Returning oil must not run straight from the return port of a hydraulic tank to its suction port.

The tank is long and narrow, of welded 3.4 mm sheet: 181.2 mm wide inside and 610 mm high. Oil stands about 510 mm deep and circulates at up to 41 L/min. Heights are above the tank's floor, and distances are along the tank from this part:
- suction port: 68 mm high, 90 mm to one side
- return port: 233 mm high, 230 mm to the other side
- drain port: 43 mm high, 40 mm away on the return side.

The drain must empty both sides. Two are made a year.

A cross wall between the ports sends the oil up and over, which gives air time to escape. It is S235 sheet of 3.42 mm, the same gauge as the tank, so it welds easily. It fills the inner width of 181.2 mm.

It is 420 mm high, well above the return port and 90 mm below the oil's surface. The flow over it is 683,000 mm³/s through 181 × 90 mm, or about 42 mm/s, slow enough not to stir the surface.

Both lower corners are clipped by 40 mm. Through these two openings, 1,600 mm² together, the suction side empties toward the drain. Some oil also takes this short way in service, which I accept.

The outline is cut flat and needs no bends.

The part in FreeCAD (millimetres):

```python
"""Tank baffle."""

import FreeCAD as App
import Part
from FreeCAD import Vector

PLATE_1_8 = 3.42
TANK_W = 188
TANK_T = PLATE_1_8
BAFFLE_H = 420

a, clip = TANK_W / 2 - TANK_T, 40  # the oil drains through the clipped corners
corners = [(clip - a, 0), (a - clip, 0), (a, clip), (a, BAFFLE_H), (-a, BAFFLE_H), (-a, clip)]
points = [Vector(x, y, -TANK_T / 2) for x, y in corners]
face = Part.Face(Part.makePolygon(points + points[:1]))

result = face.extrude(Vector(0, 0, TANK_T))
Part.show(result)
```
